- Clear front of a swimming robot's dry head. A camera and an infrared sensor look forward through it.
- Datum: nose tip; X aft, Z up. The outside continues the hull, in near-elliptical sections (X: half width / down / up): 5: 6.5/6.5/4.5; 14: 12.5/14.5/8; 24: 17.5/23/11.5; 42: 24.5/34.5/18; 60: 29.5/39/24.
- The edge meets the shell along (X, Z): (23, 11.2), (40, 9), (55, 6.5), (63, −3), (60, −17), (52, −29.5), (42, −34.5). Behind it the shell, 3 mm thick, has a lip 2.5 mm wide, which can be set back to suit.
- The lens, at Z −3, swings ±45° about a vertical axis at X 54 and sweeps a radius of 24.3 mm. It must see straight ahead under water.
- The infrared sensor's face is at X 58, Z −25.5.
- Pool water to 1.2 m (11.8 kPa); the joint must be watertight.
- Five a year.

The view ahead is the hard part. The nose is a cone of about 30° to its axis, so a straight-ahead ray meets the wall at 60° to its normal. Through a thin wall of even thickness it would leave into water at asin(sin 60° / 1.33) = 41°, which turns it by 19° and leaves a blind spot ahead.

I therefore make the tip solid for the first 10 mm and round the front of the hollow from X 10 to 20. The lens's ray, at Z −3, meets that back face at about 18° to its normal, so it is turned outward by only about 6°. It leaves through the rounded tip, where the normal lies about 40° to the axis and not 60°, so it comes at 34° and goes from resin into water at asin(1.5 × sin 34° / 1.33) = 39°, which turns it back by about 5°. The result still has to be tried in a tank.

Behind X 20 the wall is 1.6 mm. Pressure asks little of it: 0.0118 × 30 / 1.6 = 0.2 MPa round the wall, and some bending, as the section is oval. A free ring at X 42 would see 0.0118 × (34.5² − 24.5²) / 4 = 1.7 N mm per mm, or 6 × 1.7 / 1.6² = 4 MPa, where clear resin bears some 50. The outer tip is rounded over 3 mm.

Five a year don't pay for a mould, so it is printed in clear resin, standing on its rim so that the supports stay off the optical faces, and polished inside and out. It is bonded to the lip, which must be set back 1.7 mm from the hull's outside: 1.6 for the wall and 0.1 for glue. At the edge, 0.05 mm is left for glue.

The model, in build123d:

```python
"""Nose dome."""

import math
from bisect import bisect
from functools import cache
from itertools import accumulate
from build123d import *

HULL = [(0, 1.5, -1.5, 1.5, 2, 2), (5, 6.5, -6.5, 4.5, 2, 2), (14, 12.5, -14.5, 8, 2, 2), (24, 17.5, -23, 11.5, 2, 2),
        (42, 24.5, -34.5, 18, 2, 2.1), (60, 29.5, -39, 24, 2.1, 2.3), (80, 33.5, -41.5, 28.5, 2.2, 2.4),
        (114, 37, -43, 34, 2.2, 2.5), (150, 37, -43, 37, 2.2, 2.5), (199, 35, -43, 38, 2.2, 2.4)]
HULL_STATIONS = [0, 1, 3, 6, 10, 15, 21, 28, 36, 45, 55, 66, 78, 91, 105, 120, 135, 151, 167, 183, 199]
WALL = 3
BOND = 0.1  # glue line
DOME_EDGE = [(23, 11.2), (26, 10.6), (32, 9.9), (40, 9), (55, 6.5), (63, -3), (60, -17), (52, -29.5), (45, -33.4), (42, -34.5)]  # x, z
DOME_APEX = (44, 0, -10)
PANE = 1.6
NOSE_ROUND = 3  # length over which the tip is rounded
TIP_T, TIP_END = 10, 20  # the tip is solid, and its hollow back undoes the cone's refraction under water, so that the camera sees straight ahead
CUT = Mode.SUBTRACT


def row_at(rows, x):
    """The row at x, on smooth curves that pass through the given rows and never overshoot them."""
    rates = [[(v - u) / (b[0] - a[0]) for u, v in zip(a, b)] for a, b in zip(rows, rows[1:])]
    slopes = [rates[0], *([2 * p * q / (p + q) if p * q > 0 else 0 for p, q in zip(a, b)] for a, b in zip(rates, rates[1:])), rates[-1]]
    k = min(max(bisect([r[0] for r in rows], x) - 1, 0), len(rows) - 2)
    h = rows[k + 1][0] - rows[k][0]
    t = (x - rows[k][0]) / h
    return [(1 + 2 * t) * (1 - t) ** 2 * a + t * (1 - t) ** 2 * h * p + t * t * (3 - 2 * t) * b + t * t * (t - 1) * h * q
            for a, b, p, q in zip(rows[k], rows[k + 1], slopes[k], slopes[k + 1])]


def steps(first, last, count):
    return [first + (last - first) * k / count for k in range(count + 1)]


def section(x, half, belly, back, full_above, full_below):
    """The oval across the body at x, widest at z = 0."""
    edges = []
    for high, power in ((back, full_above), (belly, full_below)):
        fine = [Vector(x, half * math.copysign(abs(math.cos(t)) ** (2 / power), math.cos(t)), high * abs(math.sin(t)) ** (2 / power)) for t in steps(0, math.pi, 400)]
        run = [0, *accumulate((b - a).length for a, b in zip(fine, fine[1:]))]
        spots = [(bisect(run, s) - 1, s) for s in steps(0, run[-1], 12)[1:-1]]
        points = [(x, half, 0), *(fine[i] + (fine[i + 1] - fine[i]) * ((s - run[i]) / (run[i + 1] - run[i])) for i, s in spots), (x, -half, 0)]
        ways = [Vector(0, 0, math.copysign(run[-1] / 12, way * high)) for way in (1, -1)]
        edges.append(Edge.make_spline(points, ways, parameters=list(range(13)), scale=False))
    return Wire(edges)


def half_width(x, z):
    _, half, belly, back, full_above, full_below = row_at(HULL, x)
    high, power = (back, full_above) if z > 0 else (belly, full_below)
    return half * (1 - (z / high) ** power) ** (1 / power)


def outward(point):
    """The hull's normal near a point."""
    def level(p):
        _, half, belly, back, full_above, full_below = row_at(HULL, p.X)
        high, power = (back, full_above) if p.Z > 0 else (belly, full_below)
        return (abs(p.Y / half) ** power + (p.Z / high) ** power) ** (1 / power)

    return Vector(*(level(point + axis.direction / 10) - level(point - axis.direction / 10) for axis in (Axis.X, Axis.Y, Axis.Z))).normalized()


def inset(outline, x, wall):
    """The row that lies a wall inside the outline at x, measured square to its slope."""
    row, behind, ahead = outline(x), outline(x - 0.05), outline(x + 0.05)
    return x, *(row[i] - wall * math.copysign(math.hypot(1, (ahead[i] - behind[i]) / 0.1), row[i]) for i in (1, 2, 3)), *row[4:]


def hull_row(x):
    return row_at(HULL, x)


def round_nose(wall, tip, end, last):
    """The front of the hull, or what lies a wall inside it, rounded off from end to tip."""
    ovals = []
    for x, share in [*((end - (end - tip) * math.sqrt(1 - f * f), f) for f in (0.15, 0.3, 0.45, 0.6, 0.75, 0.88, 0.96, 1)), *((s, 1) for s in HULL_STATIONS if end + 2 < s <= last)]:
        row = inset(hull_row, x, wall)
        ovals.append(section(x, *(size * share for size in row[1:4]), *row[4:]))
    return Solid.make_loft(ovals)


@cache
def nose_zone(inset=0):
    """All that lies ahead of the dome's edge, which is square to the wall."""
    side = [(x, half_width(x, z), z) for x, z in DOME_EDGE[1:-1]]
    top, bottom = ((x, 0, z) for x, z in (DOME_EDGE[0], DOME_EDGE[-1]))
    line = Edge.make_spline([top, *side, bottom, *((x, -y, z) for x, y, z in side[::-1])], periodic=True)
    spots = [(line.position_at(t), line.tangent_at(t)) for t in steps(0, 1, 40)[:-1]]
    outer, inner = ([p + outward(p).cross(way) * inset + outward(p) * up for p, way in spots] for up in (2, -WALL - 1))
    rings = [Wire([Edge.make_spline(points, periodic=True, parameters=list(range(41)))]) for points in ([(-10, p.Y, p.Z) for p in outer], outer, inner)]
    return Solid.make_loft([*rings, Vertex(DOME_APEX)], ruled=True)


with BuildPart() as dome:
    add(round_nose(0, 0, NOSE_ROUND, 105))
    add(nose_zone(BOND / 2), mode=Mode.INTERSECT)
    add(round_nose(PANE, TIP_T, TIP_END, 120), mode=CUT)

result = dome.part
```
